At each end of a magnet rotor we want a ring that closes off the magnets and gives the balancing operator somewhere to add weight.

The shaft seat is 30.04 across. The core is 60 across, and its end plate shows four round pegs, 3 mm across and 0.25 high, on a 52 circle at 90° steps. The magnets stand on the core and reach 71.2 across. The rotor turns in a bore of 74. In front, 4 mm of shaft is free between the core and a collar.

The rotor runs at 2500 rpm and may warm by 120 K. The ring carries no torque, and it must not draw flux from one magnet to the next. Two per rotor, so 20,000 a year.

Steel across the magnets' ends would short their flux, so the ring is aluminium, 6061-T6, turned from thick-walled tube and parted off at 4 mm to fill the gap before the collar.

Its bore is 29.97, which is 0.07 tight on the shaft. Aluminium outgrows steel by about 0.045 over 120 K, so some grip remains when the rotor is hot.

The outside is 68: it covers most of each magnet's end, while staying 3 mm clear of the stator all round.

Eight 5 mm holes on the 52 circle take balancing putty, so weight can be placed every 45° without drilling the rotor. Four of them also swallow the core's pegs, and the ring then seats flat. The edges have 0.5 chamfers, which ease it onto the shaft.

The model, in CadQuery:

```python
"""Balance ring."""

import cadquery as cq

POLES = 8
BALANCE_D, BALANCE_T, BALANCE_PCD, BALANCE_HOLE, BALANCE_EDGE = 68, 4, 52, 5, 0.5
BALANCE_BORE = 29.97  # 0.07 tight, of which 120 K of warming take 0.045

ring = (
    cq.Workplane("XY")
    .circle(BALANCE_D / 2)
    .circle(BALANCE_BORE / 2)
    .extrude(BALANCE_T)
    .edges("%CIRCLE")
    .chamfer(BALANCE_EDGE)
    .faces(">Z")
    .workplane(origin=(0, 0, 0))
    .polarArray(BALANCE_PCD / 2, 0, 360, POLES)
    .hole(BALANCE_HOLE)  # they take the balancing putty
)

result = ring
```
